M6 bolts fasten a drone's landing legs straight through their tube, which is 30 mm in diameter with a 1.5 mm wall and would be crushed by the bolt's 6 kN of clamping force. A sleeve round the bolt must carry that force inside the tube; it enters through a 10.2 mm hole in the near wall, while the far wall has only a 6.6 mm hole for the bolt. The joint is hosed down and sprayed with pesticide, each drone has six such bolts, and 48,000 sleeves are needed a year.

The bolt head has to press on the sleeve, and the sleeve on the far wall, so length is what counts. The far wall is curved: 5 mm off the bolt's axis, its inner face lies 15 + √(13.5² − 5²) = 27.54 mm below the tube's near crown. To end flush under the head, a sleeve with a square end could therefore be only 27.5 mm long, and it would touch the curve at only two points of its rim.

The outside is 10 mm, to slip through the 10.2 mm hole, and the bore is 6.4 mm for the bolt. That leaves 46 mm² of section, or 6,000 / 46 = 130 MPa, which 6061-T6 carries at about half its yield. Aluminium also avoids a steel sleeve corroding the leg.

Such a square end would not carry the force so well. At the yield stress of 276 MPa, 6 kN needs 22 mm² of contact, which the two points grow to only after sleeve and wall have crushed into each other by about 0.6 mm, and the bolt can then work loose. The far end is therefore rounded to the wall's radius of 13.5 mm, and the sleeve is 15 + 13.5 = 28.5 mm long at the crest of that curve. It bears all round the bolt's 6.6 mm hole, on 44 mm², at 6,000 / 44 = 136 MPa. It is turned in its hole until it sits flush; a quarter turn out, it stands 28.5 − 27.54 = 0.96 mm proud.

Drawn tube has both diameters already, so each piece is only sawn off, milled round at its far end, tumbled to clear the burrs and anodised.

CAD program (FreeCAD, mm):

```python
"""Leg sleeve."""

import FreeCAD as App
import Part
from FreeCAD import Vector

Y = Vector(0, 1, 0)
SLEEVE = (6.4, 10)
LEG_SLEEVE_L, LEG_BORE_R = 28.5, 13.5  # length at the crest of the far end; radius of the leg's inner wall


def ring(bore, d, height, z=0):
    base = Vector(0, 0, z)
    return Part.makeCylinder(d / 2, height, base).cut(Part.makeCylinder(bore / 2, height, base))


def make_leg_sleeve():
    """Its far end, at z = 0, is rounded to the leg's inner wall; the leg runs along y."""
    r, reach = LEG_BORE_R, SLEEVE[1]
    sleeve = ring(*SLEEVE, r + 1, -1)
    sleeve = sleeve.common(Part.makeCylinder(r, 2 * reach, Vector(0, -reach, r), Y))
    return sleeve.fuse(ring(*SLEEVE, LEG_SLEEVE_L - r, r)).removeSplitter()


result = make_leg_sleeve()
Part.show(result)
```
